The thumb of a powered hand closes on the gap between two fingers. This is its soft outside, over a 4 mm aluminium core.

From the thumb's pivot, x toward the tip, z = 0 at mid-thickness:
- The core runs to x = 40, then bends to its end at (56.7, 8.7). It has 4 and 2.5 mm holes along it, and a 2 mm steel pin, 10 mm long, across its end.
- The finger pads meet it at (58, 11.1), square to a direction of 82°. They leave a gap of 8 mm, centred on z = 0, and the thumb must press on both with 50 N in all.
- On top, a brass collar of 8.5 mm rises from the core at the pivot.
- Behind the pivot, a link swings over the core, 11.5 mm or more away.
- Underneath, a frame arm 10 mm wide lies 2.5 mm below mid-thickness. It ends round the pivot, and as the thumb swings, its middle line sweeps from 132° to 178°.
- 1,000 a year.

The gap decides the width: a thumb of 8 mm would slip between the fingers. I make it 11 mm thick, growing slightly toward the tip, so it overlaps each finger by about 1.7 mm. The pin in the core's end backs both overlaps, and the flat pad lies 1.5 mm above it.

The cover is TPU, moulded round the core and keyed through its holes. It parts at mid-thickness, with 1.5° of draft and 2.7 mm rounded edges.

At the root the frame leaves little room. The cover ends 6 mm behind the pivot, so the link passes freely. A round window of 8.8 mm on top lets the brass collar through. Underneath, a fan-shaped cut goes right down to the core's face. It is 5.7 mm in radius at the pivot and opens backward over the angles that the arm sweeps. Without it the 5.5 mm half thickness would run into the arm, which lies only 2.5 mm down.

The part in CadQuery (millimetres):

```python
"""Thumb cover."""

import math
import cadquery as cq

CORE_T, THUMB_T, THUMB_ROUND, DRAFT = 4, 11, 2.7, 1.5
THUMB_TIP = 5.9
TIP_TAPER = 26
PAD_ROUND = 0.5
SEAM_W, SEAM_H, COVER_BLEND = 0.3, 0.1, 0.5
PAD_PIN_D = 2
THUMB_PAD_PIN = ((56.7, 8.7), 10)
TAIL = 16
BRASS_D = 8.5
THUMB_SKIN = [(9.5, -8.9, 20), (41, -7.2, 5), (67.6, 14, 3), (57, 13.4, 3), (38.4, 1.8, 4), (22.5, 1, 6), (3, 7.5, 10)]
THUMB_PAD = ((58, 11.1), 82)
THUMB_CORE = [(9.5, -7, 10), (40.2, -5.5, 3), (THUMB_PAD_PIN[0], 1.8), (39.2, 0, 3), (22.2, -0.7, 6), (2.5, 5.8, 6)]
THUMB_KEYS = [(12, -2, 4), (39.6, -2.7, 2.5)]


def polar(radius, angle, centre=(0, 0)):
    return centre[0] + radius * math.cos(math.radians(angle)), centre[1] + radius * math.sin(math.radians(angle))


def unit(angle):
    """The complex number of length 1 at an angle in radians."""
    return complex(math.cos(angle), math.sin(angle))


def outline(*items):
    """A wire from items in anticlockwise order: (x, y, radius) is a rounded corner, ((x, y), radius) a round end."""
    rounds = [(complex(*item[0]), item[1]) if len(item) == 2 else (complex(*item[:2]), 0) for item in items]
    ways = [(b - a) / abs(b - a) * unit(math.asin((ra - rb) / abs(b - a))) for (a, ra), (b, rb) in zip(rounds, rounds[1:] + rounds[:1])]
    arcs = []
    for item, (centre, radius), before, after in zip(items, rounds, ways[-1:] + ways, ways):
        change = after / before
        turn = math.atan2(change.imag, change.real)
        if len(item) == 2:
            turn %= math.tau
        else:
            radius = math.copysign(item[2], turn)
            centre += 1j * before * radius - before * item[2] * abs(math.tan(turn / 2))
        points = [centre - 1j * before * radius * unit(turn * part) for part in (0, 0.5, 1)]
        arcs.append([cq.Vector(p.real, p.imag, 0) for p in points])
    edges = []
    for arc, following in zip(arcs, arcs[1:] + arcs[:1]):
        if (arc[0] - arc[2]).Length > 1e-6:
            edges.append(cq.Edge.makeThreePointArc(*arc))
        edges.append(cq.Edge.makeLine(arc[2], following[0]))
    return cq.Wire.assembleEdges(edges)


def sketched(wire):
    return cq.Workplane("XY").add(wire).toPending()


def make_thumb_core():
    """The core as it goes into the mould, with its pad pin in and its pivot hole shut."""
    spot, length = THUMB_PAD_PIN
    core = sketched(outline(((-TAIL, 0), 5.2), *THUMB_CORE)).extrude(CORE_T / 2, both=True)
    for x, y, d in THUMB_KEYS:
        core = core.cut(cq.Workplane("XY").center(x, y).circle(d / 2).extrude(CORE_T, both=True))
    pin = (
        cq.Workplane("XY", origin=(*spot, -length / 2))
        .circle(PAD_PIN_D / 2)
        .extrude(length)
        .faces("|Z")
        .edges()
        .chamfer(PAD_PIN_D / 10)
    )
    return core.union(pin)


def drafted(wire, level, height):
    """A cut that widens away from the middle plane, as the mould's steel leaves it."""
    return sketched(wire).extrude(height, taper=-DRAFT).translate((0, 0, level))


def pad_plane(pad, lean=0.0):
    middle, facing = pad
    return cq.Plane(
        origin=(*middle, 0),
        xDir=(*polar(1, facing + 90), 0),
        normal=(*polar(1, facing), math.tan(math.radians(lean))),
    )


def cover_half(plan, pad, bare, tip, thickness, rounding):
    """What one half of the mould forms, above the middle plane."""
    box = plan.BoundingBox()
    start, end, facing = box.xmin - 1, box.xmax + 1, pad_plane(pad, DRAFT)
    # seen from the palm, the last joint curves to the tip's width
    profile = (
        cq.Workplane("XZ")
        .moveTo(end, tip)
        .lineTo(end, -1)
        .lineTo(start, -1)
        .lineTo(start, thickness / 2)
        .lineTo(end - TIP_TAPER, thickness / 2)
        .tangentArcPoint((end, tip), relative=False)
        .close()
        .extrude(end, both=True)
    )
    # the rim, without the line across the digit where the curve begins
    half = (
        sketched(plan)
        .extrude(thickness, taper=DRAFT)
        .intersect(profile)
        .edges()
        .filter(lambda e: e.BoundingBox().zmin > 1 and abs(e.Center().x - (end - TIP_TAPER)) > 0.01)
        .fillet(rounding)
    )
    half = (
        half.cut(cq.Workplane(facing).rect(40, 40).extrude(20))
        .faces(cq.selectors.ParallelDirSelector(facing.zDir))
        .edges()
        .filter(lambda e: e.Center().z > 0.01)
        .fillet(PAD_ROUND)
    )
    return (
        half.cut(drafted(bare, 0, thickness))
        .faces("<X")
        .edges()
        .filter(lambda e: e.Center().z > 0.01)
        .fillet(COVER_BLEND)
    )


def seam_ridge(plan, pad, bare):
    """The fine ridge where the mould parts."""
    facing = pad_plane(pad)
    return (
        sketched(plan)
        .extrude(-1)
        .cut(cq.Workplane(facing).rect(40, 40).extrude(20))
        .faces(cq.selectors.ParallelDirSelector(facing.zDir))
        .edges("|Z")
        .fillet(PAD_ROUND)
        .cut(sketched(bare).extrude(2, both=True))
        .faces(">Z")
        .wires()
        .toPending()
        .offset2D(SEAM_H)
        .extrude(SEAM_W / 2, combine=False, both=True)
    )


def make_thumb_cover():
    plan = outline((-14, -8.4, 4), *THUMB_SKIN, (-14, 7.5, 4))
    bare = cq.Wire.makePolygon([(-25, -20, 0), (-6, -20, 0), (-6, 20, 0), (-25, 20, 0)], close=True)  # the root that stays free
    arm = outline(((0, 0), 5.7), (*polar(25, 117), 0), (*polar(25, 205), 0))      # room for the frame's arm
    window = cq.Wire.makeCircle((BRASS_D + 0.3) / 2, cq.Vector(0, 0, 0), cq.Vector(0, 0, 1))

    half = cover_half(plan, THUMB_PAD, bare, THUMB_TIP, THUMB_T, THUMB_ROUND)
    lower = half.mirror("XY")
    upper = (
        half.cut(drafted(window, CORE_T / 2, THUMB_T))
        .edges(cq.selectors.NearestToPointSelector((0, 0, THUMB_T / 2)))
        .fillet(COVER_BLEND)
    )
    return (
        seam_ridge(plan, THUMB_PAD, bare)
        .union(lower)
        .union(upper)
        .cut(make_thumb_core())
        .cut(drafted(arm, CORE_T / 2, THUMB_T).mirror("XY"))
    )


result = make_thumb_cover()
```
